Please design the strip for the rear ball row of a surface grinder's table. This row only carries; another row does the guiding, so this one must leave the balls free sideways. Each machine takes two strips, 600 a year in all: one in the saddle facing up, one under the table facing down.

The seats are 28 wide with their floors 38 apart, and 16 mm balls roll between the strips on the seats' centre line. The ball cage slides on the lower strip. Its outermost balls are 214 from its middle, and it moves 127 to either side. The saddle's seat is 712 long between its end stops. Way oil comes up through the seat's floor 195 left of the middle and 8.5 behind the centre line. Felts at the saddle's ends wipe the upper strip as it returns over them. Expect 190 N on the worst ball, and grinding dust.

A plain flat leaves the balls free sideways, so this row can't fight the guiding one. The seats fix the thickness: (38 - 16) / 2 = 11.

One ball with 190 N on a plane gives (6 x 190 x 115,400² / (π³ x 8²))^(1/3) = 1,970 N/mm². Soft steel would dent, so the strip is 100Cr6, milled, hardened and ground.

It is 700 long. The balls reach 214 + 127 = 341 from the middle, 9 inside each end, and the strip still fits between the stops. Bevels of 2 at the ends lead it onto the felts.

The five M4 screws can't stand on the centre line, where the balls roll. They sit 8.5 to one side, so their 8 mm counterbores stay 4.5 clear of the rolling line. The heads lie 2 below the surface, out of the cage's way. The 3 mm oil hole lies in the same row, over the supply.

The part in build123d (millimetres):

```python
"""Flat race."""

from build123d import *

UP = (0, 0, 1)
DOWN = (0, 0, -1)
RIGHT = (1, 0, 0)
BACK = (0, 1, 0)
SIDES = (-1, 1)
CUT = Mode.SUBTRACT
CLEAR = {3: 3.4, 4: 4.5, 5: 5.5, 6: 6.6, 8: 9, 10: 11, 12: 13.5}
COUNTERBORE = {4: 8, 5: 10, 6: 11, 8: 15, 12: 20}
SINK = {d: d + 0.5 for d in COUNTERBORE}
SLIP = 0.02
SIGHT_X = -195
RACE_L, RACE_W = 700, 28
FLAT_RACE_H = 11
FLAT_RACE_OFFSET = 8.5
FLAT_RACE_LEAD = 2
RACE_HOLES, RACE_GRIP = [k * 165 for k in range(-2, 3)], 5


def aim(at, way, turn=0):
    """A place whose z points along way."""
    return Plane(at, x_dir=(0, 1, 0) if way[0] else (1, 0, 0), z_dir=way).location * Rot(0, 0, turn)


def outline(plane, points):
    """A closed sketch through (u, v) or (u, v, corner radius)."""
    with BuildSketch() as sketch:
        Polygon(*[p[:2] for p in points], align=None)
        for u, v, radius in [p for p in points if len(p) == 3 and p[2]]:
            fillet(sketch.vertices().sort_by_distance((u, v, 0))[0], radius)
    return plane * sketch.face()


def prism(axis, start, end, points, mode=Mode.ADD):
    """Extrudes an outline along X (drawn in y, z), Y (x, z) or Z (x, y)."""
    plane, way = {"X": (Plane.YZ.offset(start), RIGHT), "Y": (Plane.XZ.offset(-start), BACK), "Z": (Plane.XY.offset(start), UP)}[axis]
    extrude(outline(plane, points), amount=end - start, dir=way, mode=mode)


def bosses(places, way, d, length, mode=Mode.ADD):
    with Locations(*[aim(at, way) for at in places]):
        Cylinder(d / 2, length, align=(Align.CENTER, Align.CENTER, Align.MIN), mode=mode)


def holes(places, way, d, depth):
    bosses(places, way, d, depth, CUT)


def counterbored(places, way, d, depth, sink=None):
    holes(places, way, CLEAR[d], depth)
    holes(places, way, COUNTERBORE[d], sink or SINK[d])


def race_holes(y, top):
    """For the screws, and for the oil that wells up from the saddle's gallery."""
    counterbored([(x, y, top) for x in RACE_HOLES], DOWN, 4, top, top - RACE_GRIP)
    holes([(SIGHT_X, y, 0)], UP, 3, top)


def race_leads(top, size):
    """What the bevels take off both ends, in x, z."""
    return [[(s * (RACE_L / 2 + u), top + v) for u, v in ((-size - 2, 2), (2, 2), (2, -size - 2))] for s in SIDES]


with BuildPart() as race:
    Box(RACE_L, RACE_W - SLIP, FLAT_RACE_H, align=(Align.CENTER, Align.CENTER, Align.MIN))
    race_holes(FLAT_RACE_OFFSET, FLAT_RACE_H)
    for lead in race_leads(FLAT_RACE_H, FLAT_RACE_LEAD):
        prism("Y", -RACE_W, RACE_W, lead, CUT)

result = race.part
```
